- At each end of a linear guide's carriage, balls of 2.381 mm turn back through 180°. This part is the inner wall of both turns and spreads grease to them.
- Datum: the flat end of the steel body; heights from the machine bed, widths from the middle.
- Turns: from ±6.2 mm to ±11.0 mm, 5.8 mm high, radius 2.4 mm, passage 2.8 mm across.
- The outer cap covers it. Above 8.3 mm the cap has a recess 1.2 mm deep, open at top and sides. Below, it has two half-round seats of 1.6 mm radius about ±8.6 mm, from 4.1 to 8.4 mm high.
- The cap's 1.55 mm pins pass at ±11.2 mm and M2 screws at ±7.6 mm, all 10.1 mm high.
- Grease arrives through a 1.6 mm hole in the middle, 10.1 mm high, and must reach the 2.6 mm return bores at ±11.0 mm.
- Stay within the body's 27 mm width and 13 mm height.
- Up to 60 °C; balls pass at 1 m/s.
- 200,000 a year; the shop has no tools with slides.

Balls slide and knock along this wall but put no working load on it, so acetal suits: it is slippery and stands grease. It is injection moulded.

A 1.2 mm plate fills the cap's recess and carries two half-rounds of 1.5 mm radius, 0.1 mm clear of their seats. The 2.8 mm ball passage hollows them to a waist of 1.0 mm radius. At every height the half-round is a plain half disc standing on the parting face, so it draws straight out of the mould.

The pin holes are 1.7 mm, an easy fit on the 1.55 mm pins.

Grease runs in grooves 0.8 mm wide and 0.3 mm deep, open to the body's face, so they need no drilling. They circle the screws in 3 mm rings, run down the backs of the half-rounds and end in the return bores. Each side edge has a small nick.

The model, in FreeCAD:

```python
"""Guide plate, lying down: x is width from the middle, y height from the machine bed, z outward from the body's end."""

import math

import FreeCAD as App
import Part
from FreeCAD import Vector

RACE_X, RACE_Z = 6.2, 5.8  # centre of the loaded row
TURN_R = 2.4
TURN_D = 2.8
TURN_X = RACE_X + TURN_R
BODY_W = 27
CEILING = 8.3
SCREW_X, SCREW_Z = 7.6, 10.1
SCREW_HOLE_D = 2.2
CAP_W = 26.6
CAP_TOP = 12.6
CAP_BOTTOM = 3.3
CORNER_W, CORNER_H, CAP_EDGE = 1.4, 2.2, 0.4
PLATE_T, NICK_W, NICK_H = 1.2, 0.5, 1.4
GUIDE_R, GUIDE_BOTTOM = 1.5, 4.2  # half-round return guides
PIN_X = 11.2
PLATE_HOLE_D = 1.7
OIL_D, OIL_W, OIL_DEPTH, OIL_RING_D = 1.6, 0.8, 0.3, 3  # oil hole


def pair(x, z):
    return [Vector(-x, z, 0), Vector(x, z, 0)]


def end_outline(thickness):
    """The outline that guide plate and cap share."""
    half = CAP_W / 2
    right = [(half - CAP_EDGE, CAP_BOTTOM), (half, CAP_BOTTOM + CAP_EDGE),
             (half, CAP_TOP - CORNER_H), (half - CORNER_W, CAP_TOP)]
    left = [(-x, z) for x, z in reversed(right)]
    points = [Vector(x, z, 0) for x, z in right + left]
    face = Part.Face(Part.makePolygon(points + points[:1]))
    return face.extrude(Vector(0, 0, thickness))


def end_holes(thickness):
    """The holes for the two screws and the oil, which they share too."""
    holes = [Part.makeCylinder(SCREW_HOLE_D / 2, thickness, p) for p in pair(SCREW_X, SCREW_Z)]
    holes.append(Part.makeCylinder(OIL_D / 2, thickness, Vector(0, SCREW_Z, 0)))
    return holes


def half_round(section):
    """A section, drawn out from the axis of the right-hand turn, swept through both turns."""
    centre = Vector(TURN_X, 0, 0)
    turn = section.translated(centre).revolve(centre, Vector(0, -1, 0), 180)
    return [turn, turn.mirror(Vector(0, 0, 0), Vector(1, 0, 0))]


def oil_grooves():
    """From the oil hole round both screws, down the backs of the return guides and into the return bores."""
    across = Part.makeBox(2 * SCREW_X, OIL_W, OIL_DEPTH, Vector(-SCREW_X, SCREW_Z - OIL_W / 2, 0))
    ring = Part.makeCylinder(OIL_RING_D / 2, OIL_DEPTH, Vector(-SCREW_X, SCREW_Z, 0))

    # down the left-hand guide, round the bend and out into the bore
    r = OIL_W / 2
    outer = -TURN_X - TURN_R / 2
    bend_start = Vector(-TURN_X + r, RACE_Z, 0)
    bend_mid = Vector(-TURN_X + r * math.sqrt(0.5), RACE_Z - r * math.sqrt(0.5), 0)
    bend_end = Vector(-TURN_X, RACE_Z - r, 0)
    sides = Part.makePolygon([
        bend_end,
        Vector(outer, RACE_Z - r, 0),
        Vector(outer, RACE_Z + r, 0),
        Vector(-TURN_X - r, RACE_Z + r, 0),
        Vector(-TURN_X - r, SCREW_Z, 0),
        Vector(-TURN_X + r, SCREW_Z, 0),
        bend_start,
    ])
    bend = Part.Arc(bend_start, bend_mid, bend_end).toShape()
    down = Part.Face(Part.Wire(sides.Edges + [bend])).extrude(Vector(0, 0, OIL_DEPTH))

    left = [ring, down]
    right = [s.mirror(Vector(0, 0, 0), Vector(1, 0, 0)) for s in left]
    return across.multiFuse(left + right).removeSplitter()


# half section of a return guide, hollowed by the turn
bore_r = TURN_D / 2
bore_h = math.sqrt(bore_r ** 2 - (TURN_R - GUIDE_R) ** 2)
bore_low = Vector(GUIDE_R, RACE_Z - bore_h, 0)
bore_high = Vector(GUIDE_R, RACE_Z + bore_h, 0)
guide_sides = Part.makePolygon([
    bore_high,
    Vector(GUIDE_R, CEILING, 0),
    Vector(0, CEILING, 0),
    Vector(0, GUIDE_BOTTOM, 0),
    Vector(GUIDE_R, GUIDE_BOTTOM, 0),
    bore_low,
])
guide_bore = Part.Arc(bore_low, Vector(TURN_R - bore_r, RACE_Z, 0), bore_high).toShape()
guide = Part.Face(Part.Wire(guide_sides.Edges + [guide_bore]))

cutouts = [Part.makeBox(BODY_W, CEILING, PLATE_T, Vector(-BODY_W / 2, 0, 0))]
for p in pair(CAP_W / 2, CEILING):  # a nick in each side
    cutouts.append(Part.makeBox(2 * NICK_W, 2 * NICK_H, PLATE_T, p - Vector(NICK_W, NICK_H, 0)))
for p in pair(PIN_X, SCREW_Z):
    cutouts.append(Part.makeCylinder(PLATE_HOLE_D / 2, PLATE_T, p))
cutouts += end_holes(PLATE_T)

plate = end_outline(PLATE_T).cut(cutouts)
plate = plate.fuse(half_round(guide)).removeSplitter()
plate = plate.cut(oil_grooves()).removeSplitter()

result = plate
Part.show(result)
```
